A side-shifting carriage slides along a round bar on a forklift attachment. Its load hangs ahead of the bar, so something must stop it from pitching. Two of these pieces do that, 95 mm either side of the middle; that makes 80 a year.

All sizes are from the bar's axis; "behind" is toward the truck.

- The carriage's sleeve is Ø135. Ahead of it lies a horizontal plate whose underside is 10 below the axis.
- A fixed 60 mm square rail, parallel to the bar, has its centre 250 behind and 6 above. Wear pads 14 thick, on 10 mm seats, run above and below it with 0.6 play each.
- The shift cylinder, Ø75, lies 15 behind and 148 above. Its feet take M12 bolts 10 ahead and 40 behind, at 90 above. It pushes 33 kN along the bar, over two feet.

In the worst braking each piece takes 26 kN on the rail's underside, or 9 kN on its top.

One flat plate can do all three jobs, so I laser cut it from 25 mm S355 and weld it round the sleeve. Its round cut-out reaches more than halfway round, so the plate has to slide on from the sleeve's end. At Ø135, the same as the sleeve, it would have no clearance at all and wouldn't surely go on. So the cut-out is Ø136, 0.5 mm clear a side, and the weld bridges the gap.

At the rear, two prongs straddle the rail. The mouth is 109.2 mm high: rail, two pads, two seats and play. The lower prong takes the larger load and is 41 mm deep. With 26 kN at 36 mm from the throat it sees 0.94 kNm on 7.1 cm³, about 130 MPa. The upper prong is 37 mm deep. The throat's corners have 5 mm radii.

On top, a saddle rises to 108 mm, 2.5 mm short of the cylinder's barrel. Its two M12 holes are tapped after welding, and 25 mm of plate gives the bolts ample thread. In front, the plate runs on as a rib under the horizontal plate and stiffens it.

CAD program (build123d, mm):

```python
"""Fork, drawn flat about the bar's axis: +x points to the truck, +y up, and z runs along the bar.

A rib under the horizontal plate (the wing), a saddle for the shift cylinder, and two prongs round the torque rail.
"""

from collections import namedtuple
from build123d import *

Hollow = namedtuple("Hollow", "w h wall r")
Flat = namedtuple("Flat", "w h t")
Thread = namedtuple("Thread", "d pitch core clear")
Bearing = namedtuple("Bearing", "shaft seat outer length bush")
SIDES = (-1, 1)
M12 = Thread(12, 1.75, 10.2, 13.5)
plate_r = 5
ARM = Hollow(120, 180, 8, 16)
arm_low = 1450
bar_x = 150
bar_z = arm_low + ARM.h / 2
bar_d = 90
rail_x, rail_lift, rail_side = 400, 6, 60  # torque rail
SLEEVE = Bearing(bar_d, 100, 135, 290, 80)
wing_t = 20
fork_t = 25
sleeve_gap = 0.5  # a side, so that the plate slides on from the sleeve's end
fork_nose = 100
fork_low = 90
fork_high = 98
fork_tail = 285
throat_gap = 6
saddle_top = 1648
saddle_half = 45
foot_bolt_z = 1630
foot_bolt_pitch = 50
PAD_SEAT = Flat(60, 76, 10)
RAIL_PAD = Flat(60, 76, 14)
rail_play = 0.6
fork_jaw = rail_side / 2 + rail_play + RAIL_PAD.t + PAD_SEAT.t
shift_x = 165
FOOT_BOLT_X = [shift_x + s * foot_bolt_pitch / 2 for s in SIDES]

saddle, top = shift_x - bar_x, saddle_top - bar_z
throat, lower, upper = rail_x - bar_x - rail_side / 2 - throat_gap, rail_lift - fork_jaw, rail_lift + fork_jaw
with BuildPart() as part:
    with BuildSketch() as shape:
        Polygon((-fork_nose, -wing_t / 2), (-fork_nose, -wing_t), (-saddle_half, -fork_low), (fork_tail, -fork_low), (fork_tail, lower), (throat, lower),
                (throat, upper), (fork_tail, upper), (fork_tail, fork_high), (saddle + saddle_half + top - fork_high, fork_high), (saddle + saddle_half, top),
                (saddle - saddle_half, top), (saddle - saddle_half, -wing_t / 2), align=None)
        fillet(shape.vertices().filter_by_position(Axis.X, throat, throat), plate_r)
        Circle(SLEEVE.outer / 2 + sleeve_gap, mode=Mode.SUBTRACT)
    extrude(amount=fork_t / 2, both=True)
    with Locations(*[(x - bar_x, foot_bolt_z - bar_z) for x in FOOT_BOLT_X]):
        Hole(M12.d / 2)

result = part.part
```
